- Keeps a magnet ring on an air piston, and is the face that meets the front stop.
- Datum: the shoulder of the piston rod, 15.9 mm across, with an 11.95 mm spigot behind it.
- Behind the part: the piston's hub, 29.8 mm across, and round it the magnet, 38 x 30 x 3 mm. The hub's face has a recess 14.3 mm across for an O-ring round the spigot, which the part closes.
- In front: a soft stop ring, 36 mm outside and 23 mm inside, with a 2 mm air slot right across its face, which pushes back with 1,257 N at full stroke.
- A screw clamps rod, part and piston together with about 11 kN.
- It moves in a 40 mm bore and may not touch it.
- It must not draw the magnet's field away from switches outside the bore.
- One per cylinder, 3,000 a year.

A steel disc would lead the field away from the switches, so this is aluminium 6061-T6. It is turned and bored on the bar, parted off and faced to thickness.

The outside matches the magnet at 38 mm and clears the bore by 1 mm a side. The 12 mm hole centres it on the spigot.

It is 2.5 mm thick. The stop presses at 1,257/576 = 2.2 MPa, and the rim overhangs the hub by 3.1 mm under it. That bends the disc with 2.2 x 3.1²/2 = 10.6 Nmm per mm, or about 10 MPa.

The clamp load is the harder case: 11 kN on the 74 mm² left between the rod's edge and the hole's chamfer is about 150 MPa, which 6061-T6 carries. About 5.3 kN of it lies over the O-ring's recess and shears the disc round the recess's edge with 5,300/(π x 14.3 x 2.5) = 47 MPa, which it carries too. All edges have 0.3 mm chamfers.

The part in CadQuery (millimetres):

```python
"""Magnet retainer."""

import cadquery as cq

EDGE = 0.3
SPIGOT_D = 12
RETAINER_T = 2.5
MAGNET_D = 38

result = (
    cq.Workplane("XY")
    .circle(MAGNET_D / 2)
    .circle(SPIGOT_D / 2)
    .extrude(RETAINER_T)
    .edges("%CIRCLE")
    .chamfer(EDGE)
)
```
